Design a cover for the motor that sticks out of a robot's elbow. The datum is the motor's axis, in the flat face of the elbow casting.

- The motor is 60 mm square, centred, and stands 63 mm out of the face.
- Its sockets reach X = 41. A 5 mm lead comes out of the casting near X 35, Y 20 and bends into the outer socket.
- M3 threads are in the face at (−50, 12), (−50, −12), (−12, −50) and (12, −50).
- On the +Y side, the flat face ends at Y = 55, at a cast step 2.5 mm high. Behind it, the casting's wall rises at Y = 57.
- The face reaches 61 mm from the axis, and further toward +X +Y.
- The cover must come off without unplugging anything.
- It takes knocks only. The surface is seen, and is painted black.
- 100 a year; no budget for a mould.

At 100 a year without a mould, I have this cover sintered in PA12, then smoothed and painted. That also allows an even 3 mm wall round a deep box, with no draft.

The box runs from −39 to 54 in X and from −39 to 52 in Y. Inside, it clears the motor by 6 mm on the −X and −Y sides, and the sockets by 10 mm. Its corner at +X −Y overhangs the face by 3 mm. It is 68 mm deep, which leaves 2 mm over the motor's end. Toward the casting's wall it keeps 5 mm, and toward the step in front of the wall 3 mm.

The foot is a 4 mm flange of 57 mm radius, cut off level with the box at Y = 52. All four screws are on the −X and −Y sides, where a key reaches them. No lead is fixed to the cover, so it lifts straight off. Box corners have an 8 mm radius and the end's edge 5 mm, so a knock glances off.

CAD program (build123d, mm):

```python
"""Elbow motor cover."""

import math
from typing import NamedTuple
from build123d import *

LEAD_IN = 0.5
PITCH = {3: 0.5, 4: 0.7, 5: 0.8, 6: 1, 8: 1.25, 10: 1.5, 12: 1.75, 16: 2, 9.525: 1.588}  # with 3/8-16 UNC
CLEAR = {3: 3.4, 4: 4.5, 5: 5.5, 6: 6.6, 8: 9, 12: 14}
Z = Vector(0, 0, 1)


class Holes(NamedTuple):
    """Like holes. way points out of the work; kind is through, tap, tap through, ream, sink (flat floor) or seat (a fit, with a lead-in)."""
    points: list
    way: Vector
    d: float
    depth: float
    kind: str = "through"


def on_z(z, points=((0, 0),)):
    return [Vector(x, y, z) for x, y in points]


COVER_WALL = 3
COVER_FLANGE = 4
ELBOW_R = 61
ELBOW_Y = (57, 173)
ELBOW_BOX = (-39, 54, -39, 52, 68)
ELBOW_COVER_SCREWS = [(-50, 12), (-12, -50), (-50, -12), (12, -50)]


def tap_drill(d):
    return round(d - PITCH[d], 1)


def drilled_depth(holes):
    """Full-diameter depth of the drill under a blind thread or reamed hole."""
    return holes.depth + (2.5 * PITCH[holes.d] if holes.kind == "tap" else 1 if holes.kind == "ream" else 0)


def bore(table):
    """Cuts a table of holes into the part that is being built."""
    for holes in table.values():
        r, over = holes.d / 2, 0.01 if holes.kind == "seat" else 1
        floor = holes.depth + (0.5 if "through" in holes.kind else 0)
        mouth = [(r + LEAD_IN + over, over), (r, -LEAD_IN)] if holes.kind == "seat" else [(r, over)]
        foot = [(r, -floor), (0, -floor)]
        if holes.kind in ("tap", "ream"):
            core = (tap_drill(holes.d) if holes.kind == "tap" else holes.d - 0.2) / 2
            foot = [(r, -floor), (core, -floor), (core, -drilled_depth(holes)), (0, -drilled_depth(holes))]
        tool = turned([(0, over), *mouth, *foot])
        add([Plane(p, z_dir=holes.way).location * tool for p in holes.points], mode=Mode.SUBTRACT)


def broken(profile):
    """The (r, z) corners of a turned profile; a third number is the size of a chamfer."""
    points = []
    for before, p, after in zip(profile[-1:] + profile, profile, profile[1:] + profile[:1]):
        for other in (before, after) if len(p) > 2 else ():
            share = p[2] / math.dist(p[:2], other[:2])
            points.append((p[0] + (other[0] - p[0]) * share, p[1] + (other[1] - p[1]) * share))
        points += [p] * (len(p) == 2)
    return points


def turned(profile):
    with BuildPart() as part:
        with BuildSketch(Plane.XZ):
            Polygon(*broken(profile), align=None)
        revolve(axis=Axis.Z)
    return part.part


def rounded(width, height, r, at=(0, 0)):
    with BuildSketch() as sketch:
        with Locations(at):
            RectangleRounded(width, height, r)
    return sketch.sketch


def between(x0, x1, y0, y1, r):
    return rounded(x1 - x0, y1 - y0, r, ((x0 + x1) / 2, (y0 + y1) / 2))


def prism(sketch, z0, z1, plane=Plane.XY, taper=0.0):
    """The sketch, laid at z0 over the plane and drawn to z1."""
    with BuildPart() as part:
        for face in sketch.faces():
            face = face if face.normal_at().Z > 0 else -face
            solid = Solid.extrude_taper(face, Z * abs(z1 - z0), taper) if taper else Solid.extrude(face, Z * abs(z1 - z0))
            add(plane.offset(z0).location * (solid if z1 > z0 else solid.mirror(Plane.XY)))
    return part.part


def edges_at(part, axis, value):
    """The edges that lie in the plane across the axis at that value."""
    return ShapeList(e for e in part.edges() if all(abs((e @ t).dot(axis) - value) < 1e-4 for t in (0, 0.4, 1)))


def motor_hood(box, r):
    """Outside and room of the box over a motor; it points to -Z."""
    x0, x1, y0, y1, depth = box
    shells = []
    for inset, top in ((0, 0), (COVER_WALL, 1)):
        with BuildPart() as shell:
            add(prism(between(x0 + inset, x1 - inset, y0 + inset, y1 - inset, r - inset), top, inset - depth))
            fillet(edges_at(shell.part, Z, inset - depth), 5 - inset)
        shells.append(shell.part)
    return shells


outside, room = motor_hood(ELBOW_BOX, 8)
with BuildPart() as cover:
    with BuildSketch():
        Circle(ELBOW_R - 4)
        add(between(-70, 70, -70, ELBOW_Y[0] - 5, 1), mode=Mode.INTERSECT)
    extrude(amount=-COVER_FLANGE)
    add(outside)
    add(room, mode=Mode.SUBTRACT)
    bore({"screws": Holes(on_z(0, ELBOW_COVER_SCREWS), Z, CLEAR[3], COVER_FLANGE)})

result = cover.part
```
